This block joins the cylinder, valves and spout of a dosing pump on a reagent bottle. Origin: pump axis at spout height; x right, y back, z up, in mm.
- Top, z 18: glass cylinder, 20 bore, 24 outside, held 0.4 higher over a 20×2 O-ring; union nut M34×1.5.
- From above, y −4: outlet seat M10×0.75, 5.5 deep, over a sprung 4 mm ball.
- From below, z −33: inlet valve M10×1, 8 deep, y 5.5; return tube, 4 outside, y −4.
- Along x, y −4: T-port selector plug, 1:5 cone, 8 across at x 0; bush M12×0.75, face x 16. Its knob's lug needs stops 90° apart.
- Front: 4 mm spout tube under an M16×1 nut, floor y −11, key 7.5 below.
- Seat ring, 31 bore, snapped and keyed on, z −31 to −22.5; below it a gasket, 26.4 bore, 2 thick, pressed on.
- Air must enter the bottle.
- 0.5 bar, 2.4 stalled; ethanol, acids, bases.
- 3,000 yearly.

All the liquid paths meet here, so I make them in one solid and seal only where other parts join it. ETFE resists the reagents. A solid 40 mm across is too thick to mould well, so it is turned from rod, and the ports are milled.

- **Ways:** one straight 2.5 mm hole at y −4 runs from the outlet valve through the plug to the return tube. The spout's hole meets the plug at a right angle, so a quarter turn of a T-port changes the path.
- **Spacing:** the outlet port reaches 9 mm from the axis, just inside the cylinder seal's groove at 9.85 mm. Between the inlet thread and the return hole 2.45 mm of wall remains.
- **Cylinder seal:** a 1.2 mm groove plus the 0.4 mm gap squeezes the 2 mm cord to 1.6 mm, or 20%.
- **Selector:** the ends of a pocket just outside the bush stop the knob's lug.
- **Vent:** it rises from the underside and leaves at the left, because the cylinder seal lies above it.

CAD program (build123d, mm):

```python
"""Valve block."""

from math import radians, tan
from build123d import *

PORT_Z = 275
FLOOR_Z = 293
DRAFT = 0.6
GASKET_T = 2
SPLINES, SPLINE_D, SPLINE_R = 4, 4, 15.7  # they key the seat ring to the block
BLOCK_D, BLOCK_FOOT, BLOCK_SHOULDER, BLOCK_TOP = 40, -22.5, 10, FLOOR_Z - PORT_Z
SPIGOT_D = 31
SPIGOT_END = -33
NOSE_D = 27
UNION_D = 34
RELIEF = 2.5
INLET_Y, VALVE_Y = 5.5, 4  # the inlet lies behind the axis; outlet, selector and return lie before it
WAY_D = 2.5
CHAMBER_D = 5.5
INLET_PORT, SEAT_PORT = (10, 1, 8, 6.3), (10, 0.75, 5.5, 4.2)  # thread, pitch, depth, tapped
ARM_PORT, BUSH_PORT = (16, 1, 9, 7.3), (12, 0.75, 6, 4.7)
INLET_SEAL_D = 12.5
VALVE_SEAL_H = 0.8
SPRING_FLOOR, SPRING_POCKET_D, CHAMBER_FLOOR = 5.8, 3.6, 7.6
GROOVE_R, GROOVE_W, GROOVE_DEPTH = 11.1, 2.5, 1.2  # cylinder seal
VENT_X, VENT_Z, VENT_D, VENT_MOUTH_D = -10, -18, 2, 1.5
RETURN_D, RETURN_MOUTH_D, RETURN_DEPTH = 3.9, 4.9, 7
RETURN_GUIDE_D, RETURN_GUIDE_L = 4.1, 4.8  # steadies the return tube, which only the land beyond it grips
PLUG_D = 8
PLUG_TAPER = 1 / 5
PLUG_BORE, PLUG_PILOT, PLUG_FLOOR, PLUG_FACE, KNOB_SEAT_D = 9, 6.8, -7, 16, 12
SELECTOR_TURN = 90
STOP_W = 3
STOP_POCKET_R = 7.4
TUBE_NOSE = 1.2
NOSE_SEAT_D = 4.1
KEYWAY_D = 4
KEYWAY_R = 7.5
UP = (Align.CENTER, Align.CENTER, Align.MIN)
DOWN = (Align.CENTER, Align.CENTER, Align.MAX)
CUT, KEEP = Mode.SUBTRACT, Mode.INTERSECT
BLOCK = [(NOSE_D / 2 - 0.4, SPIGOT_END), (NOSE_D / 2, SPIGOT_END + 0.4), (NOSE_D / 2, SPIGOT_END + GASKET_T),
         (SPIGOT_D / 2 - 0.7, SPIGOT_END + GASKET_T), (SPIGOT_D / 2, SPIGOT_END + GASKET_T + 1.5),
         (SPIGOT_D / 2, BLOCK_FOOT), (BLOCK_D / 2 - 0.6, BLOCK_FOOT), (BLOCK_D / 2, BLOCK_FOOT + 0.6),
         (BLOCK_D / 2, BLOCK_SHOULDER - 0.6), (BLOCK_D / 2 - 0.6, BLOCK_SHOULDER), (UNION_D / 2, BLOCK_SHOULDER),
         (UNION_D / 2, BLOCK_TOP - 0.9), (UNION_D / 2 - 0.9, BLOCK_TOP)]
BUSH_FLOOR = PLUG_FACE - BUSH_PORT[2]
PLUG_SEAT = [(PLUG_BORE / 2 + 0.35, BUSH_FLOOR), (PLUG_BORE / 2, BUSH_FLOOR - 1), *[(d / 2, (d - PLUG_D) / PLUG_TAPER) for d in (PLUG_BORE, PLUG_PILOT)]]
BLOCK_GROOVES = [(SPIGOT_D / 2 - 1, BLOCK_FOOT - RELIEF, BLOCK_FOOT), (UNION_D / 2 - 1, BLOCK_SHOULDER, BLOCK_SHOULDER + RELIEF)]


def turned(*profile):
    """A solid of revolution about z."""
    with BuildPart() as p:
        with BuildSketch(Plane.XZ):
            Polygon(*profile, align=None)
        revolve(axis=Axis.Z)
    return p.part


def ring(bore, d, z0, z1):
    return turned((bore / 2, z0), (d / 2, z0), (d / 2, z1), (bore / 2, z1))


def spindle(outline, *grooves):
    with BuildPart() as p:
        add(turned((0, outline[0][1]), *outline, (0, outline[-1][1])))
        for r, z0, z1 in grooves:
            add(ring(2 * r, 50, z0, z1), mode=CUT)
    return p.part


def port(d, pitch, depth, tapped):
    """A flat-bottomed tapped hole, down from z = 0."""
    return spindle([((d - pitch) / 2, -depth), ((d - pitch) / 2, -tapped), (d / 2, -tapped), (d / 2, 0)])


def pin(d, length, draft=DRAFT):
    """A cone: d at z = 0, and wider toward z = length, or narrower where draft is negative."""
    return spindle([(d / 2, 0), (d / 2 + abs(length) * tan(radians(draft)), length)])


with BuildPart() as p:
    add(spindle(BLOCK, *BLOCK_GROOVES))
    add(ring(2 * GROOVE_R - GROOVE_W, 2 * GROOVE_R + GROOVE_W, BLOCK_TOP - GROOVE_DEPTH, BLOCK_TOP), mode=CUT)
    with Locations((0, 0, BLOCK_FOOT)), PolarLocations(SPLINE_R, SPLINES, start_angle=45):
        Cylinder(SPLINE_D / 2, BLOCK_FOOT - SPIGOT_END, align=DOWN, mode=CUT)
    with Locations(Pos(0, INLET_Y, SPIGOT_END) * Rot(180, 0, 0)):  # inlet, straight up to the cylinder
        add(port(*INLET_PORT), mode=CUT)
        Cylinder(INLET_SEAL_D / 2, VALVE_SEAL_H, align=DOWN, mode=CUT)
        Cylinder(WAY_D / 2, BLOCK_TOP - SPIGOT_END, align=DOWN, mode=CUT)
    with Locations((0, -VALVE_Y, BLOCK_TOP)):  # outlet valve, and down through the selector to the return
        add(port(*SEAT_PORT), mode=CUT)
        for d, floor in ((CHAMBER_D, CHAMBER_FLOOR), (SPRING_POCKET_D, SPRING_FLOOR), (WAY_D, SPIGOT_END)):
            Cylinder(d / 2, BLOCK_TOP - floor, align=DOWN, mode=CUT)
    with Locations((0, -VALVE_Y, SPIGOT_END)):
        Cylinder(RETURN_D / 2, RETURN_DEPTH, align=UP, mode=CUT)
        Cylinder(RETURN_GUIDE_D / 2, RETURN_GUIDE_L, align=UP, mode=CUT)
        for d, z in ((RETURN_MOUTH_D, 0), (RETURN_GUIDE_D, RETURN_GUIDE_L)):
            add(Pos(0, 0, z) * pin(d, 2, -30), mode=CUT)
    with Locations(Plane.XZ.offset(BLOCK_D / 2)):  # discharge
        add(port(*ARM_PORT), mode=CUT)
        Cylinder(NOSE_SEAT_D / 2, ARM_PORT[2] + TUBE_NOSE, align=DOWN, mode=CUT)
        Cylinder(WAY_D / 2, BLOCK_D / 2 - VALVE_Y, align=DOWN, mode=CUT)
        with Locations((0, -KEYWAY_R)):
            Cylinder(KEYWAY_D / 2, ARM_PORT[2], align=DOWN, mode=CUT)
    with Locations(Pos(0, -VALVE_Y) * Plane.YZ.location):  # selector
        add(spindle([*PLUG_SEAT, (PLUG_PILOT / 2, PLUG_FLOOR)]), mode=CUT)
        with Locations((0, 0, PLUG_FACE)):
            add(port(*BUSH_PORT), mode=CUT)
            Cylinder(KNOB_SEAT_D / 2, 5, align=UP, mode=CUT)
    with BuildSketch(Pos(PLUG_FACE, -VALVE_Y) * Plane.YZ.location) as pocket:  # its ends stop the knob's lug
        Circle(STOP_POCKET_R + STOP_W / 2)
        with Locations(Rot(0, 0, -SELECTOR_TURN / 2) * Pos(-STOP_W / 2, -STOP_W / 2)):
            Rectangle(KNOB_SEAT_D, KNOB_SEAT_D, align=Align.MIN, mode=KEEP)
        fillet(pocket.vertices(), STOP_W / 2)
    extrude(amount=5, mode=CUT)
    with Locations((VENT_X, 0, SPIGOT_END)):  # air vent
        Cylinder(VENT_D / 2, VENT_Z - SPIGOT_END + 2, align=UP, mode=CUT)
    with Locations(Pos(VENT_X + 2, 0, VENT_Z) * Plane.YZ.location):
        Cylinder(VENT_MOUTH_D / 2, BLOCK_D / 2, align=DOWN, mode=CUT)

result = p.part
```
